This part passes the push of a lead screw to a sliding battery, and moves a sensor's rod along with it.

Datum: the screw's axis. The bronze nut has a flange 34 mm across with four M3 threads on a 26 mm circle, at the sides, top and bottom, and a body of 18 mm, 18 long. The battery's bridge lies 31.24 mm below; two M4 screws come up through it, 8 mm to each side. The sensor's 4 mm rod runs parallel to the screw, 27 mm to one side at the same height. It is threaded for 30 mm and held between two nuts 5 mm high, and must not be forced sideways. On the other side a fixed deck edge is 20 mm away along the whole travel.

The push reaches 390 N, both ways. Screw and slide never line up exactly, so the nut's place must be adjustable by a few tenths. Dry; 30 a year.

The push acts 31 mm above the bridge, so the block is loaded mainly in tilt: 390 × 31.24 = 12.2 N m. I mill it from 6061-T6, 16 mm thick. With the screws in the middle of that foot, each carries 12,200 / (2 × 8) = 760 N, which an M4 in aluminium holds.

The post is 34 mm wide with a round top, the size of the nut's flange, and passes the deck edge with 3 mm to spare. The nut's body sits in an 18.8 mm hole, and the M3 screws pass 3.8 mm holes. The nut can therefore shift 0.4 mm any way, find its place on the screw, and then be tightened.

An ear of 8 mm radius reaches out to the sensor's rod, with 6 mm fillets at its root. Its hole is 5 mm, so the rod floats 0.5 mm all round between its nuts. Two nuts and 16 mm of block use 26 of the 30 mm of thread.

CAD program (CadQuery, mm):

```python
"""Nut block."""

import cadquery as cq

THREAD = {4: (0.7, 3.3)}
PACK_TOP = 22
SCREW_AT = (-18, 58)
POSITION_AT = (-45, 58)
BRIDGE_T = 4.76
BRIDGE_SCREW = 8
PITCH_ROD_HOLE = 5
BLOCK_T = 16
BLOCK_R = 17
EAR_R = 8
NUT_D = 18
NUT_BOLT_R = 13
NUT_FLOAT = 0.8
BRIDGE_TOP = PACK_TOP + BRIDGE_T
SIDES = (-1, 1)


def tap(body, plane, spots, d, depth):
    """A blind thread, drilled three pitches deeper."""
    pitch, core = THREAD[d]
    thread = plane.pushPoints(spots).circle(d / 2).extrude(-depth)
    drilled = plane.pushPoints(spots).circle(core / 2).extrude(-(depth + 3 * pitch))
    return body.cut(thread).cut(drilled)


def post(r, drop, thickness):
    """A round-topped upright about the lead screw, with the ear for the position sensor."""
    reach = SCREW_AT[0] - POSITION_AT[0]
    upright = cq.Workplane("XY").center(0, -drop / 2).rect(2 * r, drop).extrude(thickness)
    ear = cq.Workplane("XY").center(-reach / 2, 0).slot2D(reach + 2 * EAR_R, 2 * EAR_R).extrude(thickness)
    return (
        cq.Workplane("XY")
        .circle(r)
        .extrude(thickness)
        .union(upright)
        .union(ear)
        .edges("|Z")
        .filter(lambda e: abs(abs(e.Center().y) - EAR_R) < 0.01 and e.Center().x > 1 - reach)
        .fillet(6)
    )


drop = SCREW_AT[1] - BRIDGE_TOP
block = (
    post(BLOCK_R, drop, BLOCK_T)
    .faces(">Z")
    .workplane(origin=(0, 0, 0))
    .pushPoints([(0, 0)])
    .hole(NUT_D + NUT_FLOAT)
    .pushPoints([(POSITION_AT[0] - SCREW_AT[0], 0)])
    .hole(PITCH_ROD_HOLE)
    .pushPoints([(NUT_BOLT_R, 0), (0, NUT_BOLT_R), (-NUT_BOLT_R, 0), (0, -NUT_BOLT_R)])
    .hole(3 + NUT_FLOAT)
)
foot = cq.Workplane("XZ", origin=(0, -drop, BLOCK_T / 2))
block = tap(block, foot, [(side * BRIDGE_SCREW, 0) for side in SIDES], 4, 8.5)

result = block
```
